The left flank of a small drone needs a guard for its flight board, whose edge is at x = 16 mm with 1.4 mm wires rising beside it (craft's centre as datum, nose toward -y, z from the ground). It can find hold on a post 3.5 mm across at (12.4, -25) from z = 4 to 24, on two M2 screw ends at (12.75, ±12.75) that reach z = 22 above nuts ending at 17.5, and in a slot 2 mm wide for a tab up to 10 mm long at (8.8, -3) in the roof, which fills z 26 to 28 and goes on afterwards. Motor wires pass out below z = 12.4 ahead of y = -3.5 and behind y = 3.5, a video unit that needs air starts at y = 20, propellers of 38 mm radius turn about (55.9, ±42.1) above z = 20, and 3,000 are wanted yearly.

A guard beside spinning blades should bend, not shatter, so it is TPU, injection moulded with a 1.2 mm wall.

It needs no screws of its own. A sleeve with a 3.6 mm bore slides down the post, two eyes push onto the screw ends just above the nuts, and a tab 1.6 x 10 mm enters the roof's slot. The roof then keeps everything down.

The outer face stands at x = 18.7 low down, so the inner face at 17.5 just passes the wires. Above z = 16 it leans inward, away from the propellers. The lower edge runs at z = 13.6 to let the motor wires out, and a 7 mm wide apron hangs to z = 9.5 in the gap between them. The cover ends at y = 19.8 and leaves the video unit bare.

The ledge under the tab widens toward the wall by 5 degrees at each end, so that the mould halves shut on a slope and don't scrape.

The model, in CadQuery:

```python
"""Left cover. Held at three places: by its sleeve on the front standoff, and by an eye on each stack screw. The top plate keeps it down on them."""

import math
import cadquery as cq

PLATE_T = 2
Z_BOTTOM = 2  # underside of the bottom plate
Z_ARM = Z_BOTTOM + PLATE_T
Z_TOP = 26  # underside of the top plate
Z_DECK = Z_TOP + PLATE_T
CORNERS = [(1, 1), (-1, 1), (-1, -1), (1, -1)]  # rear left, rear right, front right, front left
SIDES = [1, -1]  # left, right
M2 = 2
LEAD_IN = 0.3  # chamfer at the lower end of each eye's bore, where the screw enters
STACK = 25.5  # the 25.5 x 25.5 M2 pattern of flight boards and video units
CAGE_X = 12.4
FRONT_POST_Y = -25
TAB_X, TAB_Y, TAB_T, TAB_L = 8.8, -3, 1.6, 10  # a side cover's tab in the top plate
SLEEVE_D, SLEEVE_BORE = 5.6, 3.6
COVER_ROWS = [(FRONT_POST_Y, 15.2, 14.6, 14.2), (-15, 18.7, 15.8, 12.9), (11, 18.7, 15.8, 12.9), (20, 18.7, 16.8, 15.6)]
COVER_KNEE, COVER_SHOULDER, COVER_WALL = 16, 19.6, 1.2
COVER_SKIRT, SLEEVE_TOP = 13.6, 19
APRON_Z, APRON_W = 9.5, 7  # hangs down between the front and the rear motor's wires
COVER_OUTLINE = [(FRONT_POST_Y, Z_ARM, 0), (-20.3, Z_ARM, 0), (-19.3, 10.5, 3), (-16, COVER_SKIRT, 3), (-APRON_W / 2 - 0.8, COVER_SKIRT, 1.5), (-APRON_W / 2, APRON_Z, 1.2),
                 (APRON_W / 2, APRON_Z, 1.2), (APRON_W / 2 + 0.8, COVER_SKIRT, 1.5), (19.8, COVER_SKIRT, 1), (19.8, 20.5, 2.5),
                 (11.5, Z_TOP, 2), (-20.3, Z_TOP, 0), (-20.3, SLEEVE_TOP, 1.5), (FRONT_POST_Y, SLEEVE_TOP, 0)]
EYE_D, EYE_FROM, EYE_TO = 4.6, 17.8, 22.2  # two eyes on the ends of the stack screws
SHUT_OFF = 5  # lean of the steps in a mould's parting, and of the ledge's ends, which such a step follows
BOARD_W = 32


def four(x, y, middle=0):
    return [(sx * x, middle + sy * y) for sx, sy in CORNERS]


def pair(x, y):
    return [(side * x, y) for side in SIDES]


def outline(corners):
    """A prism along x through corners (y, z, radius)."""
    prism = cq.Workplane("YZ").polyline([corner[:2] for corner in corners]).close().extrude(BOARD_W)
    for y, z, radius in corners:
        if radius:
            corner = cq.selectors.NearestToPointSelector((BOARD_W / 2, y, z))
            prism = prism.edges("|X").edges(corner).fillet(radius)
    return prism


STACK_HOLES = four(STACK / 2, STACK / 2)
FRONT_POSTS = pair(CAGE_X, FRONT_POST_Y)
COVER_EYES = STACK_HOLES[::3]


def cover_body(depth, rows=COVER_ROWS):
    """All that lies inboard of the left cover's outer face, sunk by depth."""
    sections = []
    for y, skirt, shoulder, rim in rows:
        drop = 0.4 * depth
        corners = [(0, 0), (skirt - depth, 0), (skirt - depth, COVER_KNEE - drop), (shoulder - depth, COVER_SHOULDER - drop), (rim - depth, Z_TOP), (rim - depth, Z_DECK + 2), (0, Z_DECK + 2)]
        sections.append(cq.Wire.makePolygon([cq.Vector(x, y, z) for x, z in corners], close=True))
    return cq.Workplane(obj=cq.Solid.makeLoft(sections, True))


def ledge_plan(length):
    """The ledge that carries a cover's tab. It widens from the tab's inner face toward the wall."""
    inner, flare = TAB_X - TAB_T / 2, length * math.tan(math.radians(SHUT_OFF))
    end = [(inner, TAB_L / 2), (inner + length, TAB_L / 2 + flare)]
    return [(x, TAB_Y - y) for x, y in end] + [(x, TAB_Y + y) for x, y in reversed(end)]


eye_plane = cq.Workplane("XY", origin=(0, 0, EYE_FROM))

# room for the eyes
eyes = (
    eye_plane.pushPoints([(x + EYE_D, y) for x, y in COVER_EYES])
    .slot2D(3 * EYE_D, EYE_D)
    .extrude(EYE_TO - EYE_FROM)
)
hollow = cover_body(COVER_WALL).cut(eyes)
cover = cover_body(0).cut(hollow).intersect(outline(COVER_OUTLINE))

# sleeve on the front standoff
post_x, post_y = FRONT_POSTS[0]
web_x, web_y = SLEEVE_D / 2 - 0.3, SLEEVE_D / 2
sleeve_plan = cq.Sketch().circle(SLEEVE_D / 2).push([(web_x / 2, web_y / 2)]).rect(web_x, web_y).reset().clean()
sleeve = cq.Workplane("XY", origin=(post_x, post_y, Z_ARM)).placeSketch(sleeve_plan).extrude(SLEEVE_TOP - Z_ARM)
sleeve_bore = cq.Workplane("XY", origin=(post_x, post_y, 0)).circle(SLEEVE_BORE / 2).extrude(Z_TOP)
cover = cover.union(sleeve).cut(sleeve_bore)

# bores of the eyes
eye_bores = eye_plane.pushPoints(COVER_EYES).circle(M2 / 2).extrude(EYE_TO - EYE_FROM)
lead_in = cq.Solid.makeCone(M2 / 2 + LEAD_IN, M2 / 2, LEAD_IN)
lead_ins = eye_plane.pushPoints(COVER_EYES).eachpoint(lambda loc: lead_in.moved(loc), True)
cover = cover.cut(eye_bores).cut(lead_ins)

# ledge and tab
ledge = (
    cq.Workplane("XY", origin=(0, 0, Z_TOP))
    .polyline(ledge_plan(COVER_ROWS[1][3] - TAB_X + TAB_T / 2))
    .close()
    .extrude(-COVER_WALL)
)
tab = cq.Workplane("XY", origin=(TAB_X, TAB_Y, Z_TOP)).box(TAB_T, TAB_L, PLATE_T - 0.2, centered=(True, True, False))
cover = cover.union(ledge).union(tab)

result = cover
```
